The right side of a dust hood needs a cover through which the operator can watch two scouring wheels. Use the hood's own datum: y rearward from the spindles, z up from the base.

The hood's side face is D-shaped, from y −15 to 86 and up to z 125, with a radius of 52 at the upper rear. It has M5 threads at (−7, 117.5), (−7, 14) and (77, 14).

A length stop slides along the cover's inner face at z 52.5. Its tongue is 16.5 long, 7.9 wide and 3.5 high, and reaches from 5.5 in front of an M5 clamp stud to 11 behind it. The stud travels from y 12.5 to 59.5, and its knob clamps from outside. The wire pushes the stop with up to 20 N.

Bent wires stand out sideways through the cover, at z 68 to 76, from the front edge back to y 45. Wire bristles may fly. 500 covers a year.

The cover must be clear and survive flying bristles, so it is polycarbonate. At 6 thick it is stiff enough to clamp the stop against, and deep enough to guide it. It is routed from sheet in its protective film, inner face up; no tool is needed at this volume.

The outline follows the hood's D, 1 behind its front edge. Three 5.5 holes take the M5 screws.

The stop's slot is 8 wide, which gives the 7.9 tongue 0.1 of play. It goes right through from y 7 to 65, and runs on to 70.5 as a groove 3.8 deep in the inner face. The tongue meets the ends at 7 and 70.5, which are exactly the limits of the stud's travel.

The wire slot is 9 wide at z 72, open at the front and 63 long, to y 49. Its mouth is rounded by 5, so that wire finds its way in without catching.

CAD program (build123d, mm):

```python
"""Side plate. Lies on its inner face: x is the hood's y, y its z."""

import math
from build123d import *

CLEAR = {3: 3.4, 4: 4.5, 5: 5.5, 6: 6.6}            # clearance holes
HOOD_REAR = 86
HOOD_H = 125
HOOD_R = 52
PLATE_T = 6
PLATE_FRONT = -14
PLATE_BOTTOM = 7
PLATE_R, PLATE_MOUTH_R = 3, 5                       # its lower corners; the upper one, and the wire slot's mouth
PLATE_SCREWS = [(-7, 117.5), (-7, 14), (77, 14)]
WIRE_SLOT_Z, WIRE_SLOT_W, WIRE_SLOT_END = 72, 9, 49
STOP_Z, STOP_SLOT_W, STOP_SLOT = 52.5, 8, (7, 65)
TONGUE_H = 3.5
STOP_GUIDE, GUIDE_DEPTH = (STOP_SLOT[0], 70.5), TONGUE_H + 0.3      # the slot runs on as a groove in the plate's inner face


def corners(sketch, *points):
    """The sketch's corners that lie nearest to the points."""
    return [min(sketch.vertices(), key=lambda v: math.dist((v.X, v.Y), p)) for p in points]


def hood_outline(front, rear, bottom, top, radius, corner):
    """The D that hood and side plate share."""
    with BuildSketch() as side:
        with Locations((front, bottom)):
            Rectangle(rear - front, top - bottom, align=Align.MIN)
        fillet(corners(side, (rear, top)), radius)
        if corner:
            fillet(corners(side, (rear, bottom)), corner)
    return side.sketch


def stop_slot(ends):
    with BuildSketch() as slot:
        with Locations((sum(ends) / 2, STOP_Z)):
            SlotOverall(ends[1] - ends[0], STOP_SLOT_W)
    return slot.sketch


with BuildPart() as plate:
    with BuildSketch() as side:
        add(hood_outline(PLATE_FRONT, HOOD_REAR, PLATE_BOTTOM, HOOD_H, HOOD_R, PLATE_R))
        with Locations((PLATE_FRONT, WIRE_SLOT_Z)):
            SlotOverall(2 * (WIRE_SLOT_END - PLATE_FRONT), WIRE_SLOT_W, mode=Mode.SUBTRACT)
        fillet(corners(side, *[(PLATE_FRONT, z) for z in (HOOD_H, WIRE_SLOT_Z + WIRE_SLOT_W / 2, WIRE_SLOT_Z - WIRE_SLOT_W / 2)]), PLATE_MOUTH_R)
        fillet(corners(side, (PLATE_FRONT, PLATE_BOTTOM)), PLATE_R)
        add(stop_slot(STOP_SLOT), mode=Mode.SUBTRACT)
        with Locations(*PLATE_SCREWS):
            Circle(CLEAR[5] / 2, mode=Mode.SUBTRACT)
    extrude(amount=PLATE_T)
    extrude(stop_slot(STOP_GUIDE), amount=GUIDE_DEPTH, mode=Mode.SUBTRACT)

result = plate.part
```
